A rubber track is kept taut by a coil spring that pushes its front wheel forward. I need the wall which that spring pushes against.

It stands across the inside of a sheet steel hood. From a datum line along the frame, the hood's inner roof is 9.6 mm up and its sides reach 10 mm down, but a wheel takes up the room from 3.8 mm down; it is 20 mm wide inside, with 1.2 mm radii in the upper corners. A guide tube of 5.5 mm outside diameter passes through the wall on the centre line, 3 mm above the datum, and is held by it. The spring sits round that tube, 7.9 mm outside with 1.1 mm wire, and bears on the front face with 48 N, rising to 61 N when the wheel recoils. After 2 mm the recoil ends against the tube's front end, and a harder knock goes through the tube into the wall.

Sand and water get in. 600 a year.

The wall carries the spring's 61 N at its middle and is held by the hood round it, so a flat plate welded in at the edges is enough. I cut it by laser from 1.21 mm DC01; it is painted with the frame.

It fills the hood's 20 mm width and reaches the roof. Its upper corners have 1.3 mm radii to clear the hood's bends. Downward it stops 2.5 mm below the datum, 1.3 mm above the wheel: the spring's lower edge is at 0.95 mm below, so it still bears fully.

The hole is 5.7 mm, 0.1 mm of play round the tube for welding. That is also the spring's inside diameter, so the wire rests on plate all round. The tube is welded at the rear face only: a bead in front would lift the spring.

Beside the hole 6.4 mm of height remains. As a strip built in at both ends it sees 61 × 20 / 8 = 153 N·mm, or about 98 MPa. The welded roof edge lowers that. A knock that drives the wheel against the tube can load the wall harder: by the same sum, DC01 with a yield point as low as 140 MPa begins to bend for good at 61 × 140 / 98 = 87 N.

The part in FreeCAD (millimetres):

```python
"""Bulkhead."""

import FreeCAD as App
import Part
from FreeCAD import Vector

WALL = 1.21
SLIP = 0.2
FRAME_IN = 10
SEAM_N = -5
NOSE_N = 10.8
TENSION_N = 3
GUIDE = 5.5

bottom = SEAM_N + 2.5
top = NOSE_N - WALL

bulkhead = Part.makeBox(WALL, 2 * FRAME_IN, top - bottom, Vector(0, -FRAME_IN, bottom))
corners = [
    e for e in bulkhead.Edges
    if abs(e.CenterOfMass.z - top) < 1e-3 and abs(abs(e.CenterOfMass.y) - FRAME_IN) < 1e-3
]
bulkhead = bulkhead.makeFillet(WALL + 0.1, corners)

hole = Part.makeCylinder((GUIDE + SLIP) / 2, WALL + 2, Vector(-1, 0, TENSION_N), Vector(1, 0, 0))
bulkhead = bulkhead.cut(hole)

result = bulkhead
Part.show(result)
```
